This nut changes a turning screw's motion into travel on a machine-tool axis. It runs on a 20 mm screw, lead 5 mm right-handed, through 3.175 mm balls on a 21.1 mm circle, in four closed circuits of 21.

Measure from the flange's free face. The barrel enters a 36 mm bore that covers it from 10 to 50 mm; the bracket has six M6 holes on a 47 mm circle, at 0, ±45, 135, 180 and 225 degrees, and two screws, at 0 and 180 degrees, hold the flange. A flat carriage pad passes 22 mm above the axis.

Each circuit returns through a plastic insert, 10 mm along the axis and 13 mm across, 17 mm across beyond 14.5 mm radius. A 27 x 5 mm wiper closes each end, held by a radial M3 screw 2.7 mm from that end. Grease comes through an M6 fitting.

Thrust is 3.9 kN both ways, 4.5 kN at stall. Keep the length under 55 mm. Chips and oil are about. We make 2,000 a year and have no thread grinder.

Rolling balls need a hard track, while the windows and threads need soft steel to cut. So the nut is 16MnCr5: turned with its groove, milled, drilled and tapped, then case hardened. The barrel and flange seat are ground afterwards, with a relief between them, and the groove is lapped, as we can't grind it.

The barrel is 35.98 mm, a sliding fit in the bracket, and the whole nut is 51 mm long. The flange is 58 x 10 mm, cut to 43 mm across flats to pass under the pad. Flats 44 mm across would lie 22 mm from the axis, level with the pad, and the play of the M6 screws in their 6.6 mm holes would let an edge turn 0.2 mm into it. At 43 mm, an edge turned as far still clears the pad by 0.25 mm.

The four windows stand 90 degrees apart, so the circuits' load is balanced, and 6.25 mm apart along the axis. They lie between 14 and 43 mm, all under the bracket. Their corners are R2.5 for an end mill. A 3.7 mm bore flares the groove at both sides of every window, so that a ball meets no step there.

The M6 grease port is in the flange's rim, and a 2 mm passage takes the grease into the groove just behind the front wiper.

The model, in CadQuery:

```python
"""Ball nut."""

from math import cos, pi, radians, sin, tan
import cadquery as cq

CLEARANCE = {3: 3.4, 4: 4.5, 5: 5.5, 6: 6.6}
EDGE = 0.5
G6 = 0.02
SCREW_D = 20
LEAD = 5
BALL_CIRCLE = 21.1
ARCH_R, ARCH_OFFSET = 1.7, 0.075  # gothic arch as lapped: contact at 48 degrees, under 0.04 of axial play
ARCH_FROM, ARCH_TO = 30, 60  # degrees from the root; beyond, the flank runs straight on to the land
ROOT_W, ROOT_DEPTH = 1.25, 1.65  # grease channel under the balls, from their centres
CIRCUITS = 4
RETURN_ANGLE = 30
RETURN_LIFT = 1.3
LEAD_IN_D, LEAD_IN_AT, LEAD_IN_SLOPE = 3.7, 33, 20  # flares the track's cut ends to meet the channel without a step
NUT_L, BARREL_D, NUT_BORE = 51, 36, 21.6
FLANGE_D, FLANGE_T, FLANGE_FLATS, FLANGE_PCD = 58, 10, 43, 47  # the flats clear the pad even when the screws' play turns them
NECK_D, NECK_R = 35, 0.75  # grinding relief behind the flange
FLANGE_HOLES = (-45, 0, 45, 135, 180, 225)
WIPER_D = 27
WIPER_W = 5
RECESS_R = 0.8  # corner of the wipers' recesses
WIPER_SCREWS = (2.7, NUT_L - 2.7)  # M3
PORT_ANGLE, PORT_Z, PORT_DEPTH = -22.5, 5.5, 9  # M6 grease port, plugged until the machine's nipple or line goes in
PASSAGE_D, PASSAGE_Z = 2, 7  # opens into the track behind the wiper
WINDOW_L, WINDOW_W, WINDOW_R, WINDOW_HEAD_L, WINDOW_SEAT = 13, 10, 2.5, 17, 14.5  # for the deflectors
FIRST_WINDOW_Z = 19.25
WINDOWS = [(360 * i / CIRCUITS, FIRST_WINDOW_Z + i * LEAD * (1 + 1 / CIRCUITS)) for i in range(CIRCUITS)]
NUT_TRACK_Z = (FIRST_WINDOW_Z + LEAD / 2) % LEAD  # where the nut's track crosses its x axis
UNDERCUT_W = 2


def turned(points):
    """A turned piece, from the (diameter, z) pairs of its half section."""
    return (
        cq.Workplane("XZ")
        .polyline([(d / 2, z) for d, z in points])
        .close()
        .revolve(360, (0, 0, 0), (0, 1, 0))
    )


def ring(d, z):
    """Picks the circular edge of diameter d at height z."""
    return lambda e: e.geomType() == "CIRCLE" and abs(e.radius() - d / 2) < 1e-4 and abs(e.Center().z - z) < 1e-4


def radial(angle, r, z):
    """A plane at radius r whose z axis points away from the screw."""
    x, y = cos(radians(angle)), sin(radians(angle))
    return cq.Plane(origin=(r * x, r * y, z), xDir=(0, 0, -1), normal=(x, y, 0))


def drilled(d, depth):
    """A blind hole with its drill point, down from z = 0."""
    return turned([(0, 0), (d, 0), (d, -depth), (0, -depth - 0.18 * d)])


def on_arch(angle):
    """Depth from the balls' centres and half width of the track, at an angle from its root."""
    return ARCH_R * cos(radians(angle)) - ARCH_OFFSET, ARCH_R * sin(radians(angle)) - ARCH_OFFSET


def arch(side):
    """Section of the ball track: side is -1 on the screw and 1 in the nut."""
    end, width = on_arch(ARCH_TO)
    half = [(ROOT_DEPTH, ROOT_W / 2), on_arch(ARCH_FROM), on_arch(45), (end, width), (0, width + end / tan(radians(ARCH_TO)))]
    near, far = ([(BALL_CIRCLE / 2 + side * depth, way * z) for depth, z in half] for way in (1, -1))
    return (
        cq.Workplane("XZ")
        .moveTo(*near[1])
        .lineTo(*near[0])
        .lineTo(*far[0])
        .lineTo(*far[1])
        .threePointArc(far[2], far[3])
        .lineTo(*far[4])
        .lineTo(*near[4])
        .lineTo(*near[3])
        .threePointArc(near[2], near[1])
        .close()
    )


def track(side, start, length):
    """The ball track turn by turn, running out beyond both ends."""
    helix = cq.Wire.makeHelix(LEAD, LEAD, BALL_CIRCLE / 2)
    turn = arch(side).sweep(helix, isFrenet=True).val()
    return cq.Workplane().newObject(
        [turn.moved(cq.Location((0, 0, start + i * LEAD))) for i in range(-1, length // LEAD + 2)]
    )


def ball_way(angle):
    """Centre of a ball in its circuit; angle runs from -180 to 180, with the deflector at 0."""
    t = max(-1, min(1, angle / RETURN_ANGLE)) * pi / 2
    r = BALL_CIRCLE / 2 + RETURN_LIFT * cos(t)
    return cq.Vector(r * cos(radians(angle)), r * sin(radians(angle)), LEAD * (angle / 360 - sin(t) / 2))


def lead_ins():
    """Where the bore that flares each end of a circuit ends; z points back out through the window."""
    chords = [(ball_way(way * LEAD_IN_AT), ball_way(way * (LEAD_IN_AT + 2 * LEAD_IN_SLOPE))) for way in (1, -1)]
    return [
        cq.Location((0, 0, z), (0, 0, 1), angle) * cq.Location(cq.Plane(origin=(a + b) * 0.5, normal=a - b))
        for angle, z in WINDOWS
        for a, b in chords
    ]


barrel = BARREL_D - G6
nut = turned([
    (WIPER_D, 0), (FLANGE_D - 2 * EDGE, 0), (FLANGE_D, EDGE), (FLANGE_D, FLANGE_T - EDGE), (FLANGE_D - 2 * EDGE, FLANGE_T),
    (NECK_D, FLANGE_T), (NECK_D, FLANGE_T + UNDERCUT_W / 2), (barrel, FLANGE_T + UNDERCUT_W),
    (barrel, NUT_L - EDGE), (barrel - 2 * EDGE, NUT_L), (WIPER_D, NUT_L), (WIPER_D, NUT_L - WIPER_W),
    (NUT_BORE, NUT_L - WIPER_W), (NUT_BORE, WIPER_W), (WIPER_D, WIPER_W)])
nut = nut.edges().filter(ring(NECK_D, FLANGE_T)).fillet(NECK_R)
for z in (WIPER_W, NUT_L - WIPER_W):
    nut = nut.edges().filter(ring(WIPER_D, z)).fillet(RECESS_R)

# After hardening the track is lapped round and true to lead, in place of thread grinding
nut = nut.cut(track(1, NUT_TRACK_Z, NUT_L - 2 * WIPER_W))
nut = nut.intersect(cq.Workplane().box(FLANGE_D, FLANGE_FLATS, NUT_L, centered=(True, True, False)))

nut = nut.cut(
    cq.Workplane()
    .pushPoints([(FLANGE_PCD / 2 * cos(radians(a)), FLANGE_PCD / 2 * sin(radians(a))) for a in FLANGE_HOLES])
    .circle(CLEARANCE[6] / 2)
    .extrude(FLANGE_T)
)

for angle, z in WINDOWS:
    for length, floor in ((WINDOW_L, 0), (WINDOW_HEAD_L, WINDOW_SEAT)):
        window = cq.Sketch().rect(WINDOW_W, length).vertices().fillet(WINDOW_R)
        nut = nut.cut(cq.Workplane(radial(angle, floor, z)).placeSketch(window).extrude(BARREL_D / 2))

lead_in = cq.Solid.makeCylinder(LEAD_IN_D / 2, BARREL_D / 2)
nut = nut.cut(cq.Workplane().newObject([lead_in.moved(place) for place in lead_ins()]))

for z in WIPER_SCREWS:
    nut = nut.cut(cq.Workplane(radial(90, SCREW_D / 2, z)).circle(3 / 2).extrude(FLANGE_D / 2))  # M3

port = drilled(6, PORT_DEPTH).val().moved(cq.Location(radial(PORT_ANGLE, FLANGE_D / 2, PORT_Z)))
nut = nut.cut(cq.Workplane(obj=port))
nut = nut.cut(
    cq.Workplane(radial(PORT_ANGLE, 0, PASSAGE_Z)).circle(PASSAGE_D / 2).extrude(FLANGE_D / 2 - PORT_DEPTH)
)

result = nut
```
